A fire robot's stainless water header, 139.7 mm in diameter with a 4 mm wall, needs an outlet for a safety valve that opens at 12 bar. The valve has a G1¼ female thread 20 mm deep, a 30 mm bore and a gasket at the thread's bottom, and its mouth is to stand 93 mm from the header's axis; hose couplings of 118 mm diameter lie 100 mm to each side and begin 100 mm from that axis. Sixty a year are needed, wet inside and out.

The outlet is a short stub of 304, the same stainless family as the header, so it welds without a dissimilar joint. It is turned from hollow bar, 55 mm long with a 30 mm bore that matches the valve.

The root is 48 mm across and starts 58 mm from the header's axis, so it passes right through the curved wall and can be welded all round. Its shoulder stands 18 mm clear of the pipe's crown, which keeps the weld away from the thread. A 5 mm relief of 38.3 mm diameter lets the threading tool run out, followed by 20 mm of G1¼ thread and a flat end for the gasket.

At 12 bar the valve is pushed off with at most 1.2 × 1379 mm² = 1.65 kN. The relief, the thinnest section with 445 mm², sees under 4 MPa, so thread and weld set the sizes, not pressure.

CAD program (build123d, mm):

```python
"""Relief branch. z = 0 is the root's inner end, 58 mm from the header's axis; z runs outward to the valve."""

import math
from build123d import *

G3_L = 20
RELIEF_THREAD = 41.9
RELIEF_D = 48
RELIEF_BORE = 30
RELIEF_L = 55


def outline(points, plane=Plane.XY):
    """A sketch through the corners (u, v); (u, v, r) is rounded by r, and (u, v, -c) is chamfered by c."""
    if sum(a[0] * b[1] - a[1] * b[0] for a, b in zip(points, [*points[1:], points[0]])) < 0:
        points = points[::-1]
    spots, runs = [Vector(*p[:2]) for p in points], []
    for k, (p, corner) in enumerate(zip(points, spots)):
        back, on = (spots[k - 1] - corner).normalized(), (spots[(k + 1) % len(spots)] - corner).normalized()
        size, half_angle = (p[2] if len(p) > 2 else 0), math.radians(back.get_angle(on)) / 2
        cut = size / math.tan(half_angle) if size > 0 else -size
        middle = [corner + (back + on).normalized() * size * (1 / math.sin(half_angle) - 1)] if size > 0 else []
        runs.append([corner + back * cut, *middle, corner + on * cut])
    edges = []
    for run, following in zip(runs, [*runs[1:], runs[0]]):
        edges += [Edge.make_three_point_arc(*run)] if len(run) == 3 else [Edge.make_line(*run)] if (run[0] - run[1]).length > 1e-6 else []
        edges += [Edge.make_line(run[-1], following[0])] if (run[-1] - following[0]).length > 1e-6 else []
    return plane * Face(Wire(edges))


def half(points):
    """The half section (radius, z) of a round piece."""
    return outline(points, Plane.XZ)


d = RELIEF_D
bore = RELIEF_BORE
length = RELIEF_L
thread_d = RELIEF_THREAD

shoulder, relief = length - G3_L - 5, thread_d / 2 - 1.8
with BuildPart() as stub:
    revolve(half([(bore / 2, 0, -1), (d / 2, 0, -0.5), (d / 2, shoulder), (relief, shoulder), (relief, shoulder + 5), (thread_d / 2, shoulder + 5), (thread_d / 2, length, -1.6), (bore / 2, length, -0.5)]), Axis.Z)

result = stub.part
```
